The last turning part of a hollow-wrist welding arm carries the welding head. Distances are measured back from the tool face.

- Head: 12 kg, eight M4 on a 71 mm circle, and one 4 mm pin on that circle. It must fit one way only.
- Hoses pass through the middle: at least 50 mm clear.
- Front lip seal: runs on 85 mm, from 5 to 11 mm back.
- Crossed roller bearing: 80 mm bore, from 31 to 39 mm back.
- Bevel wheel: 63 mm bore, clamps the bearing's inner ring from behind through a shim, 39 mm back. It has four M4 threads on a 71 mm circle, and can be reached only from the tool side.
- Rear lip seal: runs on 63 mm, from 107 to 114 mm back.
- Drive torque: 24 N m at peak.
- Volume: 500 a year.

Two seals, a bearing and a gear must run true to one another, so bore, seal lands and bearing seat are turned in one chucking. I use 42CrMo4, because the rear tube has a wall of only 3 mm between its 57 mm bore and the 63 mm seal. Nickel plating keeps rust off.

The part is 119 mm long, which carries the tube 5 mm past the rear seal. The front of the flange is 85 mm across. The middle between bore and rim is 71 mm, so each M4 thread has 5 mm of metal on both sides.

The bevel wheel's four screws go in from the front, between the tool's threads. Their counterbores are 24 mm deep, so M4 × 25 screws reach.

The pin hole sits at 60°. If the head is turned by any number of eighths, its pin lands at least 4.6 mm from a counterbore's centre and cannot drop in, so the head goes on one way.

CAD program (OpenSCAD, mm):

```openscad
// Tool flange. The tool face lies at z = 75 and looks toward +Z, so a place that is d back from it is at z = 75 - d.

$fn = 96;

FLANGE_X = 75;
PASSAGE = 57;
SLIP = 0.04;  // a pilot's clearance, taken off the shaft
J6_BEARING_X = 36;
FLANGE_D = 85;
TOOL_PCD = 71;
FLANGE_TUBE = 63;
TOOL_DOWEL_TURN = 60;
COARSE = 0.7;     // pitch of M4
CLEARANCE = 4.5;  // clearance hole for M4
eps = 0.2;

function toward(p, q, d) =
    let (here = [p[0], p[1]], way = [q[0], q[1]] - here)
    here + way / norm(way) * d;

// The section (radius, z[, chamfer]) of a round piece, for a revolve about Z.
module half_section(points) {
    n = len(points);
    polygon([
        for (i = [0 : n - 1])
            let (a = points[(i + n - 1) % n], p = points[i], b = points[(i + 1) % n])
            each len(p) > 2 ? [toward(p, a, p[2]), toward(p, b, p[2])] : [p]
    ]);
}

module ring(pcd, count, start = 0) {
    for (k = [0 : count - 1])
        rotate([0, 0, start + 360 * k / count])
            translate([pcd / 2, 0, 0])
                children();
}

// Holes go down from z = 0.
module drilled(d, depth) {
    translate([0, 0, -depth])
        cylinder(d = d, h = depth + eps);
}

module tapped(m, pitch, depth) {
    drilled(m, depth);
    drilled(m - pitch, depth + 2 * pitch);
}

// sink: a counterbore [d, depth]
module cleared(d, depth, sink) {
    drilled(d, depth + 0.5);
    drilled(sink[0], sink[1]);
}

TOOL_FLANGE = [
    [PASSAGE / 2, -44, 1],
    [FLANGE_TUBE / 2 - SLIP / 2, -44, 1],
    [FLANGE_TUBE / 2 - SLIP / 2, J6_BEARING_X + 0.2],
    [40, J6_BEARING_X + 0.2, 0.5],
    [40, J6_BEARING_X + 8],
    [FLANGE_D / 2, J6_BEARING_X + 8, 0.5],
    [FLANGE_D / 2, FLANGE_X, 0.5],
    [PASSAGE / 2, FLANGE_X, 1]
];

module tool_flange_cuts() {
    // tool holes
    ring(TOOL_PCD, 8)
        tapped(4, COARSE, 8);

    // tool dowel hole
    ring(TOOL_PCD, 1, TOOL_DOWEL_TURN)
        drilled(4, 6);

    // gear screw holes
    ring(TOOL_PCD, 4, 22.5)
        cleared(CLEARANCE, FLANGE_X - J6_BEARING_X, sink = [7.5, 24]);
}

difference() {
    rotate_extrude($fn = 192)
        half_section(TOOL_FLANGE);
    translate([0, 0, FLANGE_X])
        tool_flange_cuts();
}
```
